- Carries the ten magnets of a servo motor's rotor on its shaft and closes their magnetic circuit.
- Magnets: arcs of 29°, poles alternating, 25 mm long, inner radius 13.52 mm, outer 16 mm, 3.5 g each. They are bonded on, evenly spaced, and a thin band round them holds them against flying off.
- Shaft: ground seat of 18.03 ±0.0045 mm, pushed in from one end.
- A flat balance ring, 18.1 mm bore and 30 mm outside, is bonded to each end face.
- About 1 T crosses the air gap at 16.25 mm radius.
- Peak torque 2.2 N m either way, up to 6000 rpm.
- Volume: 30,000 a year.

The magnets' field stands still in the rotor, so the core needn't be laminated. One pressed and sintered steel piece will do, and its section stays constant along the pressing direction.

The wall runs from the 18 mm bore to 27 mm outside, 4.5 mm thick. Half a pole is 5.1 mm wide at the gap, so at 1 T the wall carries about 5.1 / 4.5 = 1.1 T, well below saturation.

Ten ribs, 1.5 mm wide and 0.6 mm high, come out of the die at no extra cost. They space the magnets with about 0.07 mm each side and back up the glue: at peak torque each takes only some 16 N.

Sintering alone doesn't hold a press fit, so the bore is reamed to 18 H7. The loosest pair is then still about 0.007 mm tight; its grip at peak torque is to be tested. Chamfers of 0.5 mm at both ends of the bore lead the shaft in.

The part in build123d (millimetres):

```python
"""Rotor core. Ribs space the magnets and take their torque; the bore is reamed."""

from build123d import *

POLES = 10
ROTOR_L = 25
ROTOR_BORE = 18
ROTOR_D = 27
RIB_W = 1.5
RIB_H = 0.6
ROTOR_CHAMFER = 0.5


def rotor_outline():
    with BuildSketch() as sketch:
        Circle(ROTOR_D / 2)
        with PolarLocations(ROTOR_D / 2, POLES, 180 / POLES):
            RectangleRounded(2 * RIB_H, RIB_W, 0.25)
    return sketch.sketch


with BuildPart() as part:
    extrude(rotor_outline(), ROTOR_L)
    Hole(ROTOR_BORE / 2)
    chamfer(part.edges().filter_by(GeomType.CIRCLE).filter_by(lambda e: abs(e.radius - ROTOR_BORE / 2) < 0.01), ROTOR_CHAMFER)

result = part.part
```
